Each side of a robot arm's shoulder ends in a screwed joint, dowelled too on the driven side, in full view. We need the piece that closes it, centres the yoke's ear and stops the dowels from creeping out.

Datum: the ear's outer face and the pivot axis.
- The ear is 3 mm thick with a 12.2 mm hole. Behind it a 12 mm bore goes on for at least 3 mm.
- On a 28 mm circle stand four M5 button heads at 60, 120, 240 and 300 degrees, 9.5 mm across and 2.75 high.
- On the driven side two 5 mm dowels at 90 and 270 degrees end 0.1 mm below the face.
- Two M4 threads at 0 and 180 degrees start 9 mm behind the face.
- Nothing may catch a sleeve or a cable as the arm swings.
- Ten a year, for indoor use.

It is a turned disc of 6061, 48 mm across and 6.5 thick, with a 1.5 mm chamfer on the rim and countersunk screws, so that nothing stands proud.

A solid spigot of 11.94 mm reaches 6 mm back: through the ear and 3 mm into the bore behind it. That lines up the two to within 0.16 mm, but the cap hides the button screws. On the side without dowels, push it in while they are only finger-tight, draw it off, tighten them, and then fit it for good.

The button heads sit in four pockets, 10.5 mm across and 3.3 deep, which leaves 0.55 mm over each head and 3.2 mm of metal in front. One ring groove would be quicker to turn, but it would also open the space over the dowels. With separate pockets, a land 3.5 mm wide stays between each pair, right over a dowel, and the dowel can move only 0.1 mm before it meets it.

CAD program (FreeCAD, mm):

```python
"""Pivot cap. Z runs outward along the pivot axis from the middle of the yoke; the ear's outer face is at z = 73."""

import math
import FreeCAD as App
import Part
from FreeCAD import Vector

HUB_CIRCLE = 28
CAP_PILOT = 12
YOKE_SPAN = 146
YOKE_T = 3
CAP_D, CAP_T = 48, 6.5
Z = Vector(0, 0, 1)
CLEARANCE = {2: 2.4, 2.5: 2.9, 3: 3.4, 4: 4.5, 5: 5.5, 6: 6.6, 8: 8.4}


def sin(degrees):
    return math.sin(math.radians(degrees))


def cos(degrees):
    return math.cos(math.radians(degrees))


def polar(radius, angle):
    return radius * cos(angle), radius * sin(angle)


def circle_of(d, angles, z=0):
    return [Vector(*polar(d / 2, a), z) for a in angles]


def section(points):
    """A half section in the XZ plane from (radius, z) corners; a third number chamfers that corner."""
    path = []
    for before, (r, z, *edge), after in zip([points[-1], *points], points, [*points[1:], points[0]]):
        here = Vector(r, 0, z)
        if edge:
            path += [here + (Vector(p[0], 0, p[1]) - here).normalize() * edge[0] for p in (before, after)]
        else:
            path.append(here)
    return Part.Face(Part.makePolygon(path + [path[0]]))


def turned(profile):
    return section(profile).revolve(Vector(0, 0, 0), Z, 360)


def countersunk(d, at, depth):
    """Cutters for screw holes that open toward +Z."""
    r, sink = CLEARANCE[d] / 2, 2.24 * d
    cutter = turned([(0, 0), (sink / 2, 0), (r, r - sink / 2), (r, -depth), (0, -depth)])
    return [cutter.translated(p) for p in at]


EAR_IN, EAR_OUT = YOKE_SPAN / 2 - YOKE_T, YOKE_SPAN / 2
EAR_SCREWS = circle_of(HUB_CIRCLE, (60, 120, 240, 300), EAR_OUT)
CAP_SCREWS = circle_of(HUB_CIRCLE, (0, 180), EAR_OUT + CAP_T)
CAP_PROFILE = [
    (0, EAR_IN - 3),
    (CAP_PILOT / 2 - 0.03, EAR_IN - 3, 0.5),
    (CAP_PILOT / 2 - 0.03, EAR_OUT),
    (CAP_D / 2, EAR_OUT),
    (CAP_D / 2, EAR_OUT + CAP_T, 1.5),
    (0, EAR_OUT + CAP_T),
]
CAP_HOLES = countersunk(4, CAP_SCREWS, CAP_T) + [Part.makeCylinder(10.5 / 2, 3.3, p, Z) for p in EAR_SCREWS]

result = turned(CAP_PROFILE)
for hole in CAP_HOLES:
    result = result.cut(hole)
Part.show(result)
```
